Design the floor and both ends of a small tracked robot's watertight hull. Datum: hull centre at ground level; y to the rear, z up.

Two aluminium side plates, inner faces at x ±139, close it. Their outline runs along z 38 for y ±245, at 45° to y ±283 at z 76, up to z 132, and at 45° back to y ±245 at z 170, where a deck frame closes the top. A camera recess, x ±85 back to y -236, is closed by another wall.

It carries:
- equipment trays on M3-threaded mounts at (±84, -88), (±84, 2), (±86, 104), (41, 24), (0, 104)
- a 300 W brake resistor's plate, tapped M4 at (-5 ±42, -178 ±32)
- M4 threads in front at x ±98 and ±128, z 122
- a rear camera at z 104: M4 threads 15.5 above and below, cable between
- a 5 mm vent at x 50, z 116 in the rear

It meets kerbs and rain; 40 a year.

The hull must be tight, so the fewer seams the better. One sheet, bent six times by 45°, makes floor, facets and ends without a weld across the floor.

I take 2 mm 5052. It bends without cracking, welds well, and leads the resistor's heat into the floor. With 138 W/mK in the sheet and some 10 W/m²K to still air, the heat reaches about √(138 × 0.002 / 10) = 0.17 m from the plate. Even the whole floor, 0.278 × 0.49 = 0.136 m², would shed only 0.136 × 10 × 60 = 82 W at 60 K above the air. The 300 W are therefore for short braking only, and the robot must slow down as the resistor's thermistor nears 85 °C. The inside bend radius is 3 mm. The blank is laser-cut with all its holes, and the outer bends are made first. It is 278 mm wide, to fit between the side plates.

The camera recess is cut from the flat blank. It leaves a lobe 54 mm wide on each side, which still closes the hull's front corners.

Two millimetres are too thin for an M4 thread. The four front points and the two for the rear camera therefore get 5.4 mm holes for clinch nuts. Tray mounts and resistor plate have threads of their own and need only clearance holes, 3.4 and 4.5 mm. The camera's cable passes a 10 mm hole, and the vent sits in one of 5.3.

Left so, all these holes would leak. Every screw therefore goes in with a thread locker that also seals its thread, M4 screws plug the front nuts while nothing is mounted there, and the vent and the cable's grommet are glued in. At the twelve clearance holes in the floor, water could still creep under the screw's head and in between floor and mount, so these screws also get a bonded sealing washer under the head.

The part in FreeCAD (millimetres):

```python
"""Belly. One sheet, bent six times; its front is two lobes with the camera's recess between them."""

import math
import FreeCAD as App
import Part
from FreeCAD import Vector

RAW = 0.3  # the vent's hole is wider than the vent by this
CLEAR = {2: 2.4, 2.5: 2.9, 3: 3.4, 4: 4.5, 5: 5.5, 6: 6.6, 8: 9}
HULL_X = 145
SIDE_T = 6
BELLY_T = 2
INNER_X = HULL_X - SIDE_T
HULL_Y, FLAT_Y, BELLY_Z, FRAME_Z = 283, 245, 38, 170
FACET = HULL_Y - FLAT_Y
FLOOR_Z = BELLY_Z + BELLY_T
NOSE_X = 85
NOSE_Y = -236
BEND_R = 3
REAR_CAMERA_Z = 104
HULL_VENT_X, HULL_VENT_Z = 50, 116  # the breather in the rear wall
LOBE_SCREWS, CLINCH_HOLE = [(s * x, 122) for s in (-1, 1) for x in (98, 128)], 5.4
REAR_DAMPERS = [(s * 86, 104) for s in (-1, 1)] + [(41, 24), (0, 104)]
FRONT_DAMPERS = [(s * 84, y) for s in (-1, 1) for y in (-88, 2)]
RESISTOR_AT = (-5, -178)
SPREADER_SCREWS = [(x, y) for x in (-42, 42) for y in (-32, 32)]
VENT_D = 5
CAMERA_MOUNT = [(0, -15.5), (0, 15.5)]
HULL_OUTLINE = [(-FLAT_Y, FRAME_Z), (-HULL_Y, FRAME_Z - FACET), (-HULL_Y, BELLY_Z + FACET), (-FLAT_Y, BELLY_Z),
                (FLAT_Y, BELLY_Z), (HULL_Y, BELLY_Z + FACET), (HULL_Y, FRAME_Z - FACET), (FLAT_Y, FRAME_Z)]


def shifted(points, by):
    return [(u + by[0], v + by[1]) for u, v in points]


def outline(corners, x):
    """A face across X at x, through corners (y, z, radius)."""
    points, ends = [Vector(x, y, z) for y, z, r in corners], []
    for k, (corner, p) in enumerate(zip(corners, points)):
        r = corner[2]
        if not r:
            ends.append((p,))
            continue
        back = (points[k - 1] - p).normalize()
        on = (points[(k + 1) % len(points)] - p).normalize()
        half = back.getAngle(on) / 2
        middle = (back + on).normalize()
        ends.append((p + back * (r / math.tan(half)), p + middle * (r / math.sin(half) - r), p + on * (r / math.tan(half))))
    edges = []
    for last, this in zip(ends[-1:] + ends, ends):
        if (last[-1] - this[0]).Length > 1e-6:
            edges.append(Part.LineSegment(last[-1], this[0]).toShape())
        if len(this) > 1:
            edges.append(Part.Arc(*this).toShape())
    return Part.Face(Part.Wire(edges))


def floor_holes(d, at):
    return [Part.makeCylinder(d / 2, BELLY_T, Vector(x, y, BELLY_Z)) for x, y in at]


def wall_holes(d, y, at):
    return [Part.makeCylinder(d / 2, BELLY_T, Vector(x, y, z), Vector(0, 1, 0)) for x, z in at]


along, mitre = BELLY_T * math.sin(math.radians(45)), BELLY_T * math.tan(math.radians(22.5))
outer = [(y, z, (BEND_R + BELLY_T) * (z < FRAME_Z)) for y, z in HULL_OUTLINE]
inner = [(FLAT_Y - along, FRAME_Z - along, 0), (HULL_Y - BELLY_T, FRAME_Z - FACET - mitre, BEND_R),
         (HULL_Y - BELLY_T, BELLY_Z + FACET + mitre, BEND_R), (FLAT_Y - mitre, FLOOR_Z, BEND_R)]
profile = outline(outer + inner + [(-y, z, r) for y, z, r in inner[::-1]], -INNER_X)
belly = profile.extrude(Vector(2 * INNER_X, 0, 0))
belly = belly.cut(Part.makeBox(2 * NOSE_X, NOSE_Y + HULL_Y, FRAME_Z - BELLY_Z, Vector(-NOSE_X, -HULL_Y, BELLY_Z)))

front, rear = -HULL_Y, HULL_Y - BELLY_T
holes = floor_holes(CLEAR[3], FRONT_DAMPERS + REAR_DAMPERS)
holes += floor_holes(CLEAR[4], shifted(SPREADER_SCREWS, RESISTOR_AT))
holes += wall_holes(CLINCH_HOLE, front, LOBE_SCREWS)
holes += wall_holes(CLINCH_HOLE, rear, shifted(CAMERA_MOUNT, (0, REAR_CAMERA_Z)))
holes += wall_holes(10, rear, [(0, REAR_CAMERA_Z)])
holes += wall_holes(VENT_D + RAW, rear, [(HULL_VENT_X, HULL_VENT_Z)])
belly = belly.cut(holes)

result = belly
Part.show(result)
```
